Between a glass encoder scale and each of its five aluminium mounting blocks there is a 1 mm gap, which this pad and its adhesive on both faces must fill while taking up ±0.12 mm of scatter. The block's flat is 31.6 x 12.6 mm, and the glass's flat ends 5.1 mm from the block's centreline on the stage side. The outermost pad must let the block slide 22 µm against the glass at 10 K, yet each must resist with at least 480 N/mm along the scale, all five closely alike so that the scale's middle stays put; wiping adds up to 14 N of push and 175 N mm of tilt, in clean air with isopropanol, and 1,000 pads are used a year.

The pad has to be soft in shear but not too soft. FKM rubber of 75 Shore A suits clean air and isopropanol; I take its shear modulus as 2 MPa, to be tested. At 30 x 10 x 0.8 mm the stiffness is 2 x 300 / 0.8 = 750 N/mm, and 22 µm of slide is 2.7% shear.

The 0.8 mm thickness leaves two epoxy lines of 0.1 mm, enough to absorb 0.12 mm of scatter between them. The 10 mm width ends 5 mm from the centreline, so the whole bond lies on flat glass with 0.1 mm to spare. Wiping puts about 175 / 500 + 14 / 300 = 0.4 MPa on the bond edge. Epoxy grips bare FKM poorly, so both faces of the pad must be abraded and primed before bonding.

Pads are blanked on a steel-rule die from gauged strip, hence the plain rectangle. Five cut in a row form one set, so their thickness and hardness match.

The part in CadQuery (millimetres):

```python
"""Bond pad."""

import cadquery as cq

PAD_L, PAD_W, PAD_T = 30, 10, 0.8

pad = cq.Workplane("XY").rect(PAD_L, PAD_W).extrude(PAD_T)

result = pad
```
